- The rear half of a spring can that balances a robot's arm. A piston inside squeezes the springs forward, away from this half.
- Datum: the joint with the front half; distances run rearward from it.
- Front half: a 334 bore, 5 deep, and twelve M8 threads on a 356 circle, the first at 15°.
- End plate at 365, held by four M8 screws on a 358 circle at 0, 90, 180 and 270°.
- The piston's plastic ring, 309 across and 24 long, slides between 189 and 342. The springs are 290 across.
- While the balancer is fitted, the piston rests on screws in the end plate, and 29 kN pulls on this part from end to end. In service it only guides the piston.
- An M8 vent plug on top, ahead of the ring's travel.
- Splashed mortar outside; 200 a year.

Only 29 kN ever pulls on this half, and only during fitting, so it can be light. I cast it in A356 aluminium, lying round one core, then mill both ends and the track.

The barrel is 328 across with a 7 wall. Its section is 2π × 160.5 × 7 = 7,060 mm², so the pull gives 4 MPa. The piston's ring needs a true surface only where it runs. The last 190 are therefore bored to 310, which covers its whole travel and leaves a wall of 9; ahead of that the bore stays as cast at 314.

A spigot 4 high and 333.96 across centres the can in the front half. Its flange is 14 thick, and each of the twelve screws takes 2.4 kN. The face under their heads is milled too. The rear flange is a rounded square whose corners carry the four end screws, with 19 of thickness for their threads. The vent sits 160 from the joint, always ahead of the ring.

CAD program (CadQuery, mm):

```python
"""Balancer rear can. The origin lies on the can's axis, 125 ahead of the joint with the front half; rearward is -X, and up is +Z."""

import math
import cadquery as cq

LEAD_IN = 0.8
SLIP = 0.04
CAN_R = 164
CAN_WALL = 7
CAN_JOINT = -125
CAN_END = -490
CAN_FLANGE_R = 188
TRACK = (310, 190)

CAN_HEAD = CAN_JOINT - 14
CAN_BORE = CAN_R - CAN_WALL
CAN_PILOT = 334
CAN_NECK = 2 * CAN_R + 4  # the face under the screw heads runs out into the cast cone
END_FLANGE = (243, 125)  # to the square's sharp corners, and their radius

# The turned body, with the joint flange and its spigot, as (x, radius)
spigot_r = (CAN_PILOT - SLIP) / 2
spigot_end = CAN_JOINT + 4
can = (
    cq.Workplane("XY")
    .polyline([
        (CAN_END, 0),
        (CAN_END, CAN_R + 7),
        (CAN_END + 16, CAN_R + 7),
        (CAN_END + 30, CAN_R),
        (CAN_HEAD - 12, CAN_R),
        (CAN_HEAD - 6, CAN_NECK / 2),
        (CAN_HEAD, CAN_NECK / 2),
        (CAN_HEAD, CAN_FLANGE_R),
        (CAN_JOINT, CAN_FLANGE_R),
        (CAN_JOINT, spigot_r),
        (spigot_end - LEAD_IN, spigot_r),
        (spigot_end, spigot_r - LEAD_IN),
        (spigot_end, 0),
    ])
    .close()
    .revolve(360, (0, 0, 0), (1, 0, 0))
)

# A cast flange across X, with draft to both sides of y = 0
corner, corner_r = END_FLANGE
reach = corner - corner_r * (math.sqrt(2) - 1) + 1
swell = reach * math.tan(math.radians(1.1))
flange_face = CAN_END + 19
draft = (
    cq.Workplane("XY")
    .polyline([
        (CAN_END, -reach),
        (flange_face, -reach),
        (flange_face + swell, 0),
        (flange_face, reach),
        (CAN_END, reach),
    ])
    .close()
    .extrude(2 * reach, both=True)
)
end_flange = (
    cq.Workplane("YZ", origin=(CAN_END, 0, 0))
    .polygon(4, 2 * corner)
    .extrude(30)
    .edges("|X")
    .fillet(corner_r)
    .intersect(draft)
)
can = can.union(end_flange)

# The machined track, opening into the cast bore
track_end = CAN_END + TRACK[1]
bore = (
    cq.Workplane("XY")
    .polyline([
        (CAN_END, 0),
        (CAN_END, TRACK[0] / 2),
        (track_end, TRACK[0] / 2),
        (track_end + 8, CAN_BORE),
        (spigot_end, CAN_BORE),
        (spigot_end, 0),
    ])
    .close()
    .revolve(360, (0, 0, 0), (1, 0, 0))
)
can = can.cut(bore)

# Bolt holes in the joint flange, and tapped holes in the end flange
can_bolts = (
    cq.Workplane("YZ", origin=(CAN_JOINT, 0, 0))
    .polarArray(356 / 2, 15, 360, 12)
    .circle(10 / 2)
    .extrude(-16)
)
end_bolts = (
    cq.Workplane("YZ", origin=(CAN_END, 0, 0))
    .polarArray(358 / 2, 0, 360, 4)
    .circle(8 / 2)
    .extrude(25)
)

# The vent, through the top of the wall
rear_vent = (
    cq.Workplane("XY", origin=(-285, 0, CAN_BORE - 4))
    .circle(8 / 2)
    .extrude(CAN_WALL + 10)
)

result = can.cut(can_bolts).cut(end_bolts).cut(rear_vent)
```
